Two lead batteries, each 77 × 181 × 170 mm and 6.2 kg, stand side by side in a mower's rear box, and this piece keeps their feet from shifting on banks and over bumps of 2 g while a clamp bar holds them down. It sits on the box's 2 mm steel floor, centred between front and rear walls 167 mm apart and between two studs 105 mm either side of centre, whose nuts are 14 mm across. The batteries are cushioned with 3 mm foam tape that squeezes down, some damp may reach the box, and 1,000 pieces are needed a year.

Together the batteries cover 154 × 181 mm. A tray of 159 × 185 mm inside leaves 2 to 2.5 mm all round, which squeezes the foam and takes up differences between batteries. Outside it measures 162 × 188 mm, clear of the walls and the stud nuts.

I cut it from 1.5 mm DC01 and fold up four lips of 20 mm. In a 2 g jolt the pair pushes with 243 N. Acting about 12.5 mm up the shorter lip, that bends it to roughly 50 MPa, so the corners can stay open: no welding there, and water can drain.

Four 10 mm holes in the bottom are for plug welds to the floor. The welds then lie under the batteries and need no flange outside the lips, where there is no room for one. They must be ground flush with the tray's bottom, or the clamp bar and every bump would press the battery cases onto the beads.

The model, in CadQuery:

```python
"""Battery pan."""

import cadquery as cq

BATTERY_SIZE = (77, 181, 170)
BATTERY_ROOM = (159, 185)
BATTERY_PAN_T = 1.5
BATTERY_PAN_H = 20


def folded(half, height, thickness, plane, amount):
    """A sheet folded up at both sides, extruded both ways. The inside radius is one thickness."""
    bend = 2 * thickness
    return (
        cq.Workplane(plane)
        .moveTo(-half, height)
        .lineTo(-half, bend)
        .tangentArcPoint((bend, -bend))
        .lineTo(half - bend, 0)
        .tangentArcPoint((bend, bend))
        .lineTo(half, height)
        .lineTo(half - thickness, height)
        .lineTo(half - thickness, bend)
        .tangentArcPoint((-thickness, -thickness))
        .lineTo(-half + bend, thickness)
        .tangentArcPoint((-thickness, thickness))
        .lineTo(-half + thickness, height)
        .close()
        .extrude(amount, both=True)
    )


x, y = [room / 2 + BATTERY_PAN_T for room in BATTERY_ROOM]
root = 2 * BATTERY_PAN_T + 0.5
pan = folded(x, BATTERY_PAN_H, BATTERY_PAN_T, "XZ", y - root).union(
    folded(y, BATTERY_PAN_H, BATTERY_PAN_T, "YZ", x - root)
)

# for plug welds
holes = (
    cq.Workplane("XY")
    .rarray(BATTERY_SIZE[0], BATTERY_SIZE[0], 2, 2)
    .circle(5)
    .extrude(BATTERY_PAN_H, both=True)
)

result = pan.cut(holes)
```
